Eight identical axles carry the road wheels and idlers of a tracked robot, one wheel at each end: 800 a year.

Distances are from the axle's middle, alike at both ends.
- A fixed sleeve with a 20 mm reamed bore supports it out to 26.5 mm.
- Two ball bearings, 20 mm bore and 14 wide each, follow, from 26.5 to 54.5. Their inner rings must be clamped against the sleeve.
- The wheel's closed cap leaves room to 71 mm.
- Either wheel must come off without loosening the other.
- Worst load on one wheel, acting 49 mm out: 1,110 N from the ground and 2,320 N from the track at right angles to it. A side force of 780 N also acts at a radius of 105 mm.
- The axle doesn't turn. Mud is kept out by the cap.

Bending peaks at the sleeve's end. Ground and side force add to 1,110 x 22.5 + 780 x 105 = 107 N m, and the track adds 52 at right angles, 119 in all. On a 20 mm bar that is 152 MPa, about half the yield of C45.

The seat is one plain diameter, 19.98 mm, a slip fit in sleeve and bearings alike. Retaining compound in the sleeve holds the axle, so each end's nut can be undone by itself.

The seat stops 2 mm short of the outer bearing's face, so the nut presses on the ring and not on a shoulder. Each end has an M12 thread behind a 3 mm relief. The axle is 136 mm long, which leaves 3 mm inside the cap. It is turned from bar, both seats in one pass so that they stay in line, then blackened.

The model, in CadQuery:

```python
"""Axle."""

import cadquery as cq

LEAD_IN = 0.5
BEARING_W = 14
SLEEVE_L = 53
AXLE_D, AXLE_THREAD, AXLE_L, AXLE_RELIEF_D, AXLE_RELIEF_W = 19.98, 12, 136, 9.4, 3  # a slip fit in bearings and sleeve
AXLE_SEAT_L = SLEEVE_L + 4 * BEARING_W - 4

seat, end, thread = AXLE_SEAT_L / 2, AXLE_L / 2, AXLE_THREAD / 2
axle = (
    cq.Workplane("XZ")
    .polyline([
        (0, 0), (AXLE_D / 2, 0), (AXLE_D / 2, seat - LEAD_IN), (AXLE_D / 2 - LEAD_IN, seat),
        (AXLE_RELIEF_D / 2, seat), (AXLE_RELIEF_D / 2, seat + AXLE_RELIEF_W),
        (thread, seat + AXLE_RELIEF_W), (thread, end - 1), (thread - 1, end), (0, end),
    ])
    .close()
    .revolve(360, (0, 0), (0, 1))
)
axle = axle.mirror("XY", union=True)

result = axle
```
